This gear takes the swivel motor's torque into the hollow reducer at the foot of a robot arm. Heights are in mm from the top face of the reducer's input hub, on the hub's axis.

- Hub: Ø100, with six M6 threads on Ø88.
- Pinion: 26 straight teeth, module 1.5, 20°, on an axis 84 away; its teeth run from −4 to 14.
- A ball bearing, 70 × 90 × 10, steadies the gear from above, between 15.5 and 25.5. Its outer ring floats in the housing.
- The housing's roof is at 16 outside the bearing.
- A fixed Ø60 tube full of cables stands in the middle and must not be touched.

The gear turns at about 1,160 rpm and passes 38 Nm at peak, in grease, with frequent reversals. Our shop can't grind tooth flanks. 300 a year.

Centres of 84 mm at module 1.5 make 112 teeth in all, so this gear has 86. Peak torque puts 38 / 0.0645 = 590 N on the teeth. A face 16 mm wide, inside the pinion's 18, carries that easily.

I turn and hob it from 16MnCr5 and case harden it. The flanks stay as hardened, so each tooth is cut 0.1 mm thin to leave play for distortion. The surfaces that centre the gear are ground afterwards.

A Ø100 recess, 3 mm deep, sits over the hub and centres the gear. Six M6 screws are sunk 6.5 mm, which keeps their heads under the roof. Above, a collar carries the Ø70 journal, to which the bearing's inner ring is pressed. The bore is Ø63, 1.5 mm clear of the tube all round.

The part in CadQuery (millimetres):

```python
"""Swivel gear. Heights run up from the underside of the arm's foot: the top face of the reducer's input hub lies at z = 156."""

import math
import cadquery as cq

CLEARANCE = {3: 3.4, 4: 4.5, 5: 5.5, 6: 6.6, 8: 9, 10: 11, 12: 13.5, 16: 18}  # ISO 273
COUNTERBORE = {3: 6, 4: 7.5, 5: 9.5, 6: 11, 8: 14, 10: 17.5, 12: 20}
PRESS = 0.012  # of a bearing: on its ground journal, k5 to m5, and in a tight seat, M7


def polar(r, angle):
    return r * math.cos(math.radians(angle)), r * math.sin(math.radians(angle))


def circle(pcd, count, start=0):
    return [polar(pcd / 2, start + 360 * k / count) for k in range(count)]


MODULE = 1.5
SWIVEL_TEETH = (26, 86)
BACKLASH = 0.1
SWIVEL_HUB, SWIVEL_HUB_Z, SWIVEL_GEAR_SCREWS = 100, 156, circle(88, 6)
GEAR_BEARING, GEAR_BEARING_Z = (70, 90, 10), 171.5  # 61814: the gear's second bearing, opposite the one in the reducer


def journal(d):
    return (d + PRESS) / 2


def pitch_r(teeth):
    return MODULE * teeth / 2


def tooth_flank(teeth, radii):
    """Half the angle of an involute tooth at each radius."""
    pitch = pitch_r(teeth)
    base = pitch * math.cos(math.radians(20))

    def involute(r):
        a = math.acos(min(base / r, 1))
        return math.tan(a) - a

    return [math.degrees(math.pi / (2 * teeth) - BACKLASH / (2 * pitch) + involute(pitch) - involute(r)) for r in radii]


def toothed(teeth, z):
    """The gear's outline at a height. A tooth points along +x."""
    root = pitch_r(teeth) - 1.25 * MODULE
    radii = [root + 2.25 * MODULE * k / 4 for k in range(5)]
    flank = list(zip(radii, tooth_flank(teeth, radii)))
    outline = cq.Workplane("XY", origin=(0, 0, z))
    for k in range(teeth):
        middle = 360 * k / teeth
        up = [polar(r, middle - half) for r, half in flank]
        down = [polar(r, middle + half) for r, half in reversed(flank)]
        outline = outline.lineTo(*up[0]) if k else outline.moveTo(*up[0])
        outline = (
            outline.spline(up[1:], includeCurrent=True)
            .lineTo(*down[0])
            .spline(down[1:], includeCurrent=True)
        )
    return outline.close()


def level(z):
    return cq.Workplane("XY", origin=(0, 0, z))


low, high = SWIVEL_HUB_Z - 3, SWIVEL_HUB_Z + 13
top = GEAR_BEARING_Z + GEAR_BEARING[2]

# toothed disc, with the recess for the hub below and the bearing's shoulder and journal above
gear = (
    toothed(SWIVEL_TEETH[1], low)
    .extrude(high - low)
    .cut(level(low).circle(SWIVEL_HUB / 2).extrude(SWIVEL_HUB_Z - low))
    .union(level(high).circle(37).extrude(GEAR_BEARING_Z - high))
    .union(level(GEAR_BEARING_Z).circle(journal(GEAR_BEARING[0])).extrude(GEAR_BEARING[2]))
    .cut(level(low).circle(31.5).extrude(top - low))
)

# chamfers of the recess, the journal and the bore
gear = gear.faces("<Z").edges("%CIRCLE").chamfer(0.5)
gear = gear.faces(">Z").edges(cq.selectors.RadiusNthSelector(-1)).chamfer(0.8)
gear = gear.faces(">Z").edges(cq.selectors.RadiusNthSelector(0)).chamfer(0.5)

# screws into the hub
result = (
    gear.copyWorkplane(level(high))
    .pushPoints(SWIVEL_GEAR_SCREWS)
    .cboreHole(CLEARANCE[6], COUNTERBORE[6], 6.5)
)
```
